Top plate of a lifting column, carrying the belt drive. 40 a year, indoors.

In mm, x from the front of the column's cover, y from the truck's middle:
- Column, welded below: x 118 to 230, y 57 to 323.
- Drive stands at y 132.5, 247.5 and -47.5: M8 at x 81 and 199, 5 mm dowels at x 110 and 170.
- Belt runs, 50 wide about y 190, pass at x 100 and 180.
- Upper buffer: M8 at x 70, y 190.
- Motor leads, 12 and 8 thick, pass down near x 176, y 84; four M5 clips hold them.
- Balancer bracket: M6 at x 12 and 42, y -82.
- Cover: inner faces at x -8.1 and 238.1, M4 screws at y 140 and 310.
- The arm's shoulder comes up to the plate at x 30 to 90, beyond y 278, and past it as the buffer yields; keep 10 clear.
- With the arm swung fully back, its first link lies along x, with its upper lug beyond y 329 at x 111 to 180, and beyond y 340 from there to x 259. At the lift's top this lug is 2.2 below the plate, and the buffer yields up to 20.
- The gearbox's square flange starts at y -260 and hangs below the plate's top.
- Load: 3.9 kN belt pull plus tension; gearbox and motor overhang with 48 Nm at the column; the gearbox's stand takes the drive's torque, 159 Nm about the shaft.

One flat plate can hold all three stands at one level, so I use 12.7 mm S235, laser-cut. The stands' screw and dowel holes are drilled and reamed in a jig after the column is welded, since welding would shift them.

The belt pull goes almost straight down into the column. The motor side overhangs. There the plate is 226 wide just before the column, with a section modulus of 6,075 mm³, so 48 Nm gives only 8 MPa. The drive's torque twists it too: 159 Nm gives 14 MPa of shear. Together that is an equivalent stress of 25 MPa, against a yield strength of 235. It ends at y -177, well short of the gearbox's square flange.

Two slots of 18 x 60 pass the belt. A 52 x 36 opening lets the leads turn down into the column. A notch from x 10 to 112, starting at y 268, gives the shoulder its 10 mm.

The far edge lies at y 325, 2 mm beyond the column. With the arm swung fully back, the first link's lug passes this edge with 4 mm to spare up to x 180, and with 15 mm from there. A rear corner out to y 345 would overlap the lug by 5 mm, and the lug would strike it once the buffer has yielded 2.2 mm of its 20.

Two needs are still open, and both lie outside this plate. The notch is not safe for hands: 10 mm beside the rising shoulder can trap a finger, which needs 25. The lug can also strike the cover's far wall, which comes down to the plate's underside at y 350, behind x 180. Before this is made, the upper buffer needs a 45 mm spacer under the plate, tapped M8 at both ends and held by an M8 x 20 set screw, and the upper limit sensor must move down by 45 mm. I ask the lift's designer for both. Shoulder and lug would then stay 2.2 + 45 - 20 = 27 mm below the plate even when the buffer has fully yielded, and the lift would end 45 mm lower. The plate needs no other hole for this: the set screw goes into the buffer's M8 thread.

The M4 threads for the cover are tapped into the plate's edges, so the cover needs no brackets.

The model, in FreeCAD:

```python
"""Head plate."""

import math
import FreeCAD as App
import Part
from FreeCAD import Vector

THIN = 1.9
THICK = 12.7
COLUMN_NEAR = 55
COLUMN_FAR = 325
COLUMN_Y = (COLUMN_NEAR + COLUMN_FAR) / 2
HEAD_LEADS = [(48, 76, 12), (32, 92, 8)]  # power and feedback lead on the head plate: x along the gearbox, y across under the shaft, diameter
HEAD_LEAD_AT, HEAD_LEAD_HOLE = (176, 84), (52, 36, 8)
CLIP_AT = (0, 98)
CLIP_TAB = 10
CARRIAGE_STEP = 278
BUFFERS = [(70, 104), (70, COLUMN_Y)]  # lower, upper; the upper one still needs a 45 spacer under this plate
BELT_PITCH = 8
PULLEY_TEETH = 32
PITCH_R = PULLEY_TEETH * BELT_PITCH / (2 * math.pi)
SHAFT_X = 140
HOOD_FRONT = -10
HOOD_REAR = 240
HOOD_NEAR = -112
HEAD_NEAR = -177  # the far edge is COLUMN_FAR, clear of the first link's lug
HEAD_NOTCH = (10, 112, CARRIAGE_STEP - 10)  # the shoulder's notch: x from, x to, y from; it leaves 10 beside the shoulder, too little for a finger until the upper buffer has its spacer
HOOD_SCREWS = [(x, y) for x in (HOOD_FRONT, HOOD_REAR) for y in (140, 310)]
SHAFT_MIDDLE = 96
STAND_T = 25
STAND_BOLTS = 59
STAND_DOWELS = 30
STAND_RECESS = 3
STAND_YS = [COLUMN_Y + s * (SHAFT_MIDDLE / 2 - STAND_RECESS + STAND_T / 2) for s in (-1, 1)]
GEARBOX_Y = -60
BALANCER_BOLTS = [(x, -82) for x in (12, 42)]
FRONT = Vector(-1, 0, 0)
REAR = Vector(1, 0, 0)


def round_corners(shape, radius):
    """The upright prism with its vertical edges rounded."""
    return shape.makeFillet(radius, [e for e in shape.Edges if e.BoundBox.ZLength > THICK / 2])


def span(x0, x1, y0, y1, radius):
    """A block as thick as the plate between these edges, with rounded corners."""
    return round_corners(Part.makeBox(x1 - x0, y1 - y0, THICK, Vector(x0, y0, 0)), radius)


def pierce(points, d):
    """Cylinders for round holes through the plate."""
    return [Part.makeCylinder(d / 2, THICK, Vector(x, y, 0)) for x, y in points]


def blind(point, way, thread, depth, pitch):
    """A tapped blind hole: the thread, then the tap drill three pitches deeper, and its point."""
    core, deep = thread - pitch, depth + 3 * pitch
    return Part.makeCylinder(thread / 2, depth, point, way).multiFuse([
        Part.makeCylinder(core / 2, deep, point, way),
        Part.makeCone(core / 2, 0, 0.3 * core, point + way * deep, way),
    ])


STANDS = [*STAND_YS, GEARBOX_Y + STAND_T / 2]
CLIPS = []
for (x, y, d), turns in zip(HEAD_LEADS, ((180, 90), (0, 270))):
    for at, turn in zip(((x, CLIP_AT[0]), (CLIP_AT[1], y)), turns):
        reach, angle = d / 2 + CLIP_TAB, math.radians(turn)
        CLIPS.append((at[0] - reach * math.cos(angle), at[1] - reach * math.sin(angle)))

front, rear, (left, right, deep) = HOOD_FRONT + THIN, HOOD_REAR - THIN, HEAD_NOTCH
notch = [(right, COLUMN_FAR), (right, deep), (left, deep), (left, COLUMN_FAR), (front, COLUMN_FAR)]
outline = [(front, HOOD_NEAR), (62, HOOD_NEAR), (62, HEAD_NEAR), (218, HEAD_NEAR), (218, 30), (rear, 50), (rear, COLUMN_FAR), *notch]
wire = Part.makePolygon([Vector(x, y, 0) for x, y in outline + outline[:1]])
plate = round_corners(Part.Face(wire).extrude(Vector(0, 0, THICK)), 6)

holes = []
for x in (SHAFT_X - PITCH_R + 1, SHAFT_X + PITCH_R - 1):  # the belt's two runs
    holes.append(span(x - 9, x + 9, COLUMN_Y - 30, COLUMN_Y + 30, 3))
(x, y), (length, width, radius) = HEAD_LEAD_AT, HEAD_LEAD_HOLE
holes.append(span(x - length / 2, x + length / 2, y - width / 2, y + width / 2, radius))
holes += pierce(CLIPS, 5)
holes += pierce([(SHAFT_X + x, y) for x in (-STAND_BOLTS, STAND_BOLTS) for y in STANDS] + [BUFFERS[1]], 8)
holes += pierce([(SHAFT_X + x, y) for x in (-STAND_DOWELS, STAND_DOWELS) for y in STANDS], 5)
holes += pierce(BALANCER_BOLTS, 6)
for x, y in HOOD_SCREWS:
    holes.append(blind(Vector(front if x < 0 else rear, y, THICK / 2), REAR if x < 0 else FRONT, 4, 11, 0.7))

result = plate.cut(holes).removeSplitter()
Part.show(result)
```
